Twenty of these a year close the ends of a field robot's axle towers; three in four carry the headstock of a hitch. Measured from the axle's centre, x across and z up, the tower's side plates have their outer faces at x ±150 and straight edges from z −240 to 535. A 180 mm square spine passes through with its underside at z 340. The headstock takes M12 bolts at x ±122, from z −190 to 290 every 120 mm, and at x ±215, z −120 and 35. Its cylinders pull down with 40 kN, 150 mm in front of the plate. In the rear tower an axle pin with a 60 mm hexagon head, at x 0, z 0, is drawn out through this plate.

The headstock bolts decide the thickness. They can't be reached from inside a closed tower, so the plate itself is tapped, and 12 mm gives M12 one diameter of thread. The moment is 40 kN × 0.15 m = 6 kN m; over the 480 mm between the outer rows that is 12.5 kN, shared by two bolts.

It is laser-cut S355, tapped after welding so that heat and spatter don't spoil the threads. The body is 300 mm wide, flush with the side plates. Only two pairs of bolts lie further out, so 50 mm high ears reach to them and the rest stays narrow.

The spine's window is 181.5 mm square, with its lower edge at z 340 so that the tube rests on it for welding. The lower opening, 200 × 280 mm, lets the axle pin out. A second opening of 200 × 170 mm lies above it. The four 13.5 mm holes beside the spine's window, at x ±118, z 375 and 495, take no bolt on this robot and can be left out.

CAD program (build123d, mm):

```python
"""Tower end, drawn flat about the axle's centre: y here is the height z on the tower, and the thickness runs along z."""

from functools import cache
from build123d import *

def grid(xs, ys):
    return [(x, y) for x in xs for y in ys]


def both(size):
    return (-size, size)


CLEAR = {3: 3.4, 4: 4.5, 6: 6.6, 8: 9, 10: 11, 12: 13.5, 14: 15.5}
TOWER_X = 150
TOWER_TOP = 535
TOWER_END_T = 12
TOWER_END_LOW = -240
TUBE_PLAY = 1.5  # of a laser-cut window round a square tube
SPINE, SPINE_WALL, SPINE_Z = 180, 5, 430
EAR_X, EAR_ZS, EAR_R = 215, (-120, 35), 25
HEADSTOCK_SCREWS = grid(both(122), range(-190, 291, 120)) + grid(both(EAR_X), EAR_ZS)


def holes(d, points):
    """Round holes in the open sketch."""
    with Locations(*points):
        Circle(d / 2, mode=Mode.SUBTRACT)


def panel(x0, x1, y0, y1, radius=0, mode=Mode.ADD):
    """A rectangle between its edges, in the open sketch."""
    with Locations(((x0 + x1) / 2, (y0 + y1) / 2)):
        if radius:
            RectangleRounded(abs(x1 - x0), abs(y1 - y0), radius, mode=mode)
        else:
            Rectangle(abs(x1 - x0), abs(y1 - y0), mode=mode)


@cache
def make_tower_end():
    with BuildPart() as end:
        with BuildSketch():
            panel(-TOWER_X, TOWER_X, TOWER_END_LOW, TOWER_TOP, 4)
            with Locations((0, SPINE_Z + TUBE_PLAY / 2)):  # the spine lies on the lower edge
                RectangleRounded(SPINE + TUBE_PLAY, SPINE + TUBE_PLAY, 2 * SPINE_WALL, mode=Mode.SUBTRACT)
            with Locations(*grid([0], EAR_ZS)):
                SlotCenterToCenter(2 * EAR_X, 2 * EAR_R)
            panel(-100, 100, -200, 80, 25, Mode.SUBTRACT)
            panel(-100, 100, 110, 280, 25, Mode.SUBTRACT)
            holes(CLEAR[12], grid(both(118), (375, 495)))
            holes(12, HEADSTOCK_SCREWS)
        extrude(amount=TOWER_END_T)
    return end.part


result = make_tower_end()
```
